This hollow link joins a robot's elbow drive to its forearm, at a right angle. Datum: the drive's axis and the face against the drive.

- Drive: recess Ø104, 11.5 deep; 12 radial M5 countersinks 5.25 from its mouth; Ø4 dowel at radius 48.5, on the forearm's side.
- Forearm: axis 78 from the face, mouth 76 from the drive's axis; recess Ø80, 9.5 deep; 12 radial M4 countersinks at 4.25; Ø3 dowel at radius 36.5, on the cover's side.
- A snap-on cover closes the back: 128 across, tilted 15°, its centre 128 from the face, high on the forearm's side. Its skirt is an oval, 121.7 across and 126 along the slope. Four hooks, 12 wide, at 46, 134, 212 and 328° with the forearm at 90°, reach 11.2 below the rim and catch at 8.
- Three wires turn the corner inside.
- Seals: an O-ring of 1 mm cord at each spigot's foot, in a 1.4 chamfer of the recess's mouth; an elastic band round each recess, over the screws, whose holes run through to the inside; a foam gasket, squeezed to 1, between rim and cover.
- 204 Nm peak, IP54, 500 a year. Sizes in mm.

A hollow elbow with a smooth inside is a casting's shape. At 500 a year I sand cast it in A356 on one core and machine the two spigots and the rim.

A barrel of 130 mm flows into a 102 mm neck without a crease, with 7 mm walls. Its back is cut at 15° to suit the cover. The rim has an oval counterbore, 122 by 126.3 mm, for the skirt and four pockets, 11.5 mm deep, with a groove 8 mm down for the hooks.

Both spigots are 0.1 mm under their recesses and 0.5 mm short of the bottom, so the shoulders meet first. Their threads lie 0.1 mm nearer the shoulder than the countersinks, and the screws' cones draw the joint shut. The forearm's spigot is 79.9 mm outside and 65 inside. Less its 12 holes it has about 22,000 mm³, so 204 Nm gives some 9 MPa. The 6 mm end wall at its foot is weaker: it carries up to 41 N/mm some 7.8 mm outward to the neck's wall. As a plain cantilever that gives some 53 MPa, a third of the 165 MPa at which A356-T6 yields.

The part in build123d (millimetres):

```python
"""Elbow link."""

import math
from functools import cache
from build123d import *

WALL, NECK_WALL = 7, 6  # of the castings, which come from the foundry in T6 and impregnated
SEAM_FIT = 0.1
LEAD_IN = 0.5  # chamfer on seats and spigots
BREAK = 0.4  # chamfer on the cut edges that a hand meets
SEAM_WALL, SEAM_DRAW = 4, 0.1  # under a seam's screw heads, and how much nearer the shoulder their threads lie than their countersinks
RIM_LAND, RIM_DEPTH, RIM_LEAD = 4, 4.5, 30  # the counterbore that takes a cap, and the angle of its lead-in
HOOK_ANGLES = (46, 134, 212, 328)  # uneven, so that a cap that is turned round finds no pockets
HOOK_POCKET, HOOK_POCKET_OUT, HOOK_POCKET_DEPTH = 20, 0.1, 11.5  # a hook's pocket: width, how far it lies outside the counterbore, and depth
SNAP_AT, SNAP_WIDTH, SNAP_DEPTH = 8, 2, 0.7  # the groove in it
HOOK_WIDTH = 12
HOOK_GAP = 1.5
MARK_D, MARK_DEPTH, MARK_WAY = 3.5, 2, 12  # the dimple beside a neck, and the drill's way to it
NOTCH_R, SINK_ROOM = 2, 1  # corners of the notches in which a seam's screw heads sit, and room for the countersink
DOWEL_IN = 6.5
SUNK = {4: (7.5, 2.2), 5: (9.2, 2.5)}


class Seam:
    """A spigot in a recess, under an elastic band that covers the screws. The cones of its radial screws leave no play, and draw the shoulders together."""

    def __init__(self, name, d, bore, width, screw, count, dowel_d, dowel_r):
        self.name, self.r, self.bore_r, self.width = name, d / 2, bore / 2, width
        self.screw, self.count, self.dowel_d, self.dowel_r = screw, count, dowel_d, dowel_r
        self.length, self.depth = width - 1, width - 0.5
        self.screw_at = (self.depth - SINK_ROOM) / 2
        self.thread_at, self.seat_r, self.head = self.screw_at - SEAM_DRAW, self.r + SEAM_WALL, SUNK[screw[0]][0]
        self.notch_w, self.notch_h = self.head + 2 * NOTCH_R + 0.5, self.screw_at + self.head / 2 + SINK_ROOM


MEDIUM_SEAM = Seam("Medium", 104, 86, 12, (5, 12), 12, 4, 48.5)
SMALL_SEAM = Seam("Small", 80, 65, 10, (4, 12), 12, 3, 36.5)


class Elbow:
    """The hollow link between the elbow's output and the forearm."""

    name, seam, slant = "Elbow", SMALL_SEAM, 15
    r, edge, neck_r, branch, neck, rim = 65, 1, 51, 78, 76, 128
    lip_r, lip, mark_at = 0, 0, 69
    mark_rise, mark_lean = 4, 50  # the dimple lies on the slope above the neck, and stands square to it
    cap_h, cap_tilt, cap_taper, cap_crown, cap_edge, cap_lip = 8, 15, 3, 0.5, 3.5, 66.5


X, Y, Z = Vector(1, 0, 0), Vector(0, 1, 0), Vector(0, 0, 1)
ON = (Align.CENTER, Align.CENTER, Align.MIN)
UNDER = (Align.CENTER, Align.CENTER, Align.MAX)


def sin(degrees):
    return math.sin(math.radians(degrees))


def cos(degrees):
    return math.cos(math.radians(degrees))


def tan(degrees):
    return math.tan(math.radians(degrees))


def frame(origin, z, x):
    return Plane(origin, x_dir=x, z_dir=z).location


def circle_of(r, count, start=0, z=0):
    """Places on a bolt circle."""
    return [Rot(0, 0, start + 360 * k / count) * Pos(r, 0, z) for k in range(count)]


def section(*corners):
    """Half of a round piece's section. A corner is (r, z), (r, z, chamfer) or (r, z, 0, fillet)."""
    with BuildSketch() as half:
        Polygon(*[c[:2] for c in corners], align=None)
        for r, z, *edge in corners:
            corner = half.vertices().sort_by_distance((r, z, 0))[0]
            if len(edge) == 1:
                chamfer(corner, edge[0])
            elif edge:
                fillet(corner, edge[1])
    return Plane.XZ * half.face()


def oval(r, slant, z=0):
    """What a cut at that slant makes of a barrel of radius r, in the cut's own plane."""
    return Face(Wire([Edge.make_ellipse(r, r / cos(slant), Plane.XY.offset(z))]))


def drill(places, d, depth):
    with Locations(*places):
        Cylinder(d / 2, depth, align=UNDER, mode=Mode.SUBTRACT)


def radial(seam, r, z=None):
    """Places round a seam, each with its z pointing outward."""
    return [at * Rot(0, 90, 0) for at in circle_of(r, seam.count, 180 / seam.count, seam.screw_at if z is None else z)]


def spigot_section(seam):
    r = seam.r - SEAM_FIT / 2
    return section((seam.bore_r, 0), (r, 0), (r, seam.length, LEAD_IN), (seam.bore_r, seam.length))


@cache
def spigot(seam):
    """The male half of a seam, standing on z = 0."""
    with BuildPart() as part:
        revolve(spigot_section(seam), Axis.Z)
        drill(radial(seam, seam.r + 1, seam.thread_at), seam.screw[0], seam.r - seam.bore_r + 2)
        drill([Pos(seam.dowel_r, 0, seam.length)], seam.dowel_d - 0.02, DOWEL_IN + 1.5)
    return part.part


def tee(r, neck_r, front, rim, branch, neck, slant):
    """A barrel along z that flows into a neck along y; its back is cut at a slant, high on the neck's side."""
    full, corner = 0.55, math.sqrt(0.5)
    faces, flanks = [], {1: [], -1: []}
    for way, end, rise in ((-1, front, 0), (1, rim, tan(slant))):
        for side in (1, -1):
            net = []
            for a, b in ((0, 1), (1, 1), (1, 0)):
                start = Vector(side * a * r, b * r, end + rise * b * r)
                stop = Vector(side * a * neck_r, neck, branch + way * b * neck_r)
                net.append([start, start + Z * full * (stop.Z - start.Z), stop + Y * full * (start.Y - stop.Y), stop])
            faces.append(Face.make_bezier_surface(net, [[1] * 4, [corner] * 4, [1] * 4]))
            flanks[side].append(Edge.make_bezier(*net[2]))
    faces += [Face.make_surface_from_curves(*pair) for pair in flanks.values()]
    back = Plane((0, 0, rim), x_dir=X, z_dir=(0, -tan(slant), 1))
    barrel = Solid.make_cylinder(r, rim + r, Plane.XY.offset(front)).split(back, Keep.BOTTOM)
    faces += barrel.split(Plane.XZ, Keep.TOP).faces().filter_by(GeomType.CYLINDER)
    faces += barrel.faces().filter_by(GeomType.PLANE)
    faces.append(Face(Wire.make_circle(neck_r, Plane((0, neck, branch), x_dir=Z, z_dir=Y))))
    return Solid(Shell(faces))


def rim_of(j):
    return Pos(0, 0, j.rim) * Rot(j.slant, 0, 0)


def neck_of(j):
    return frame((0, j.neck, j.branch), Y, Z)


ELBOW_FRONT = frame((0, 0, 0), -Z, Y)


@cache
def skin(j):
    with BuildPart() as part:
        add(tee(j.r, j.neck_r, j.edge, j.rim, j.branch, j.neck - j.lip, j.slant))
        Cone(j.r - j.edge, j.r, j.edge, align=ON)
        if j.lip:
            with Locations(neck_of(j)):
                add(Solid.revolve(section((0, -j.lip), (j.lip_r, -j.lip, 0, 1.2), (j.lip_r, 0), (0, 0)), 360, Axis.Z))
    return part.part


def mark_of(j):
    return Pos(0, j.mark_at, j.branch + j.neck_r + j.mark_rise) * Rot(-j.mark_lean, 0, 0) * Pos(0, 0, MARK_WAY)


def hook_span(j, angle, more=0):
    """The angles round the rim between which a hook stands, with so much more on each side."""
    half = math.degrees((HOOK_WIDTH / 2 + more) / (j.r - RIM_LAND))
    return angle - half, angle, angle + half


def pocket_arcs(j, deeper=0):
    """The middle lines of the hooks' pockets, in the rim's plane."""
    a, b, inward = j.r - RIM_LAND, (j.r - RIM_LAND) / cos(j.slant), HOOK_POCKET / 2 - HOOK_POCKET_OUT - deeper
    spot = lambda t: Vector(a * cos(t), b * sin(t)) - Vector(b * cos(t), a * sin(t)).normalized() * inward
    return [Edge.make_three_point_arc(*map(spot, hook_span(j, angle, HOOK_GAP))) for angle in HOOK_ANGLES]


def rim_features(j):
    """Counterbore, lead-in, pockets and snap grooves for the cap, and the dimple."""
    bore, rim, lead = j.r - RIM_LAND, rim_of(j), LEAD_IN / tan(RIM_LEAD)
    loft([rim * oval(across, j.slant, z) for across, z in ((bore + 2 * LEAD_IN, lead), (bore, -lead), (bore, -RIM_DEPTH))], ruled=True, mode=Mode.SUBTRACT)
    for deeper, top, depth in ((0, 0, HOOK_POCKET_DEPTH), (SNAP_DEPTH, -SNAP_AT, SNAP_WIDTH)):
        with BuildSketch(mode=Mode.PRIVATE) as pockets:
            for arc in pocket_arcs(j, deeper):
                SlotArc(arc, HOOK_POCKET)
        extrude(rim * Pos(0, 0, top) * pockets.sketch, depth, dir=rim.z_axis.direction * -1, mode=Mode.SUBTRACT)
    if j.mark_at:
        drill([mark_of(j)], MARK_D, MARK_WAY + MARK_DEPTH)


@cache
def elbow_hollow():
    """The room in the elbow link."""
    e = Elbow
    with BuildPart() as room:
        add(tee(e.r - WALL, e.neck_r - WALL, e.edge + WALL, e.rim, e.branch, e.neck - NECK_WALL, e.slant))
        Cylinder(MEDIUM_SEAM.bore_r, 2 * WALL, align=ON)
        with Locations(neck_of(e)):
            Cylinder(e.seam.bore_r, 2 * NECK_WALL, align=UNDER)
    return room.part


@cache
def make_elbow_link():
    r = Elbow.neck_r
    shoulder_break = Solid.revolve(section((r - 2 * BREAK, BREAK), (r + BREAK, BREAK), (r + BREAK, -2 * BREAK)), 360, Axis.Z)
    with BuildPart() as part:
        add(skin(Elbow))
        add(neck_of(Elbow) * shoulder_break, mode=Mode.SUBTRACT)
        add(elbow_hollow(), mode=Mode.SUBTRACT)
        add(neck_of(Elbow) * spigot(Elbow.seam))
        add(ELBOW_FRONT * spigot(MEDIUM_SEAM))
        rim_features(Elbow)
    return part.part


result = make_elbow_link()
```
